- Wooden pallets slide onto a vehicle between two rows of upright rollers. Design the roller.
- It turns on a fixed, ground 8 mm pin between two steel flanges, 52 mm apart inside.
- Datum: pin axis. The flanges' front edges stand 12 mm in front of it, and the pallet must not touch them. The channel's back is 46 mm behind, but only 19 mm at the end rollers.
- The closest pins are 46 mm apart.
- Pallets pass at 0.4 m/s. In hard starts the load leans on one side with 1.3 kN, over at least three rollers.
- Splinters and dust; nobody will grease it.
- 36 per vehicle, so 2,160 a year.

At 2,160 a year a mould could be argued for, but a plain roller takes a lathe only moments and can start at once. I turn it from acetal rod, which runs dry on a ground pin. At 430 N the bore sees 430 / (8 × 51) = 1.1 MPa, so no bearing or bush is needed.

The diameter is 30 mm. That puts the roller 3 mm in front of the flanges, so the wood meets only rollers, and leaves 16 mm between the closest two for splinters to fall through.

The length is 51 mm, with 1 mm of float between the flanges. The bore is 8.5 mm; the half millimetre of play keeps dust from jamming it. Chamfers of 1.5 mm on the outer edges keep a rough pallet from catching.

The part in OpenSCAD (millimetres):

```openscad
// Edge roller.

$fn = 96;

EDGE_D = 30;
EDGE_L = 51;
EDGE_PIN = 8;

// A half section of (radius, z), to be revolved about the upright axis.
function sleeve_section(bore, outside, length, edge = 0.5) = [
    [bore / 2, 0],
    [outside / 2 - edge, 0],
    [outside / 2, edge],
    [outside / 2, length - edge],
    [outside / 2 - edge, length],
    [bore / 2, length]
];

EDGE_ROLLER = sleeve_section(EDGE_PIN + 0.5, EDGE_D, EDGE_L, 1.5);

rotate_extrude()
    polygon(EDGE_ROLLER);
```
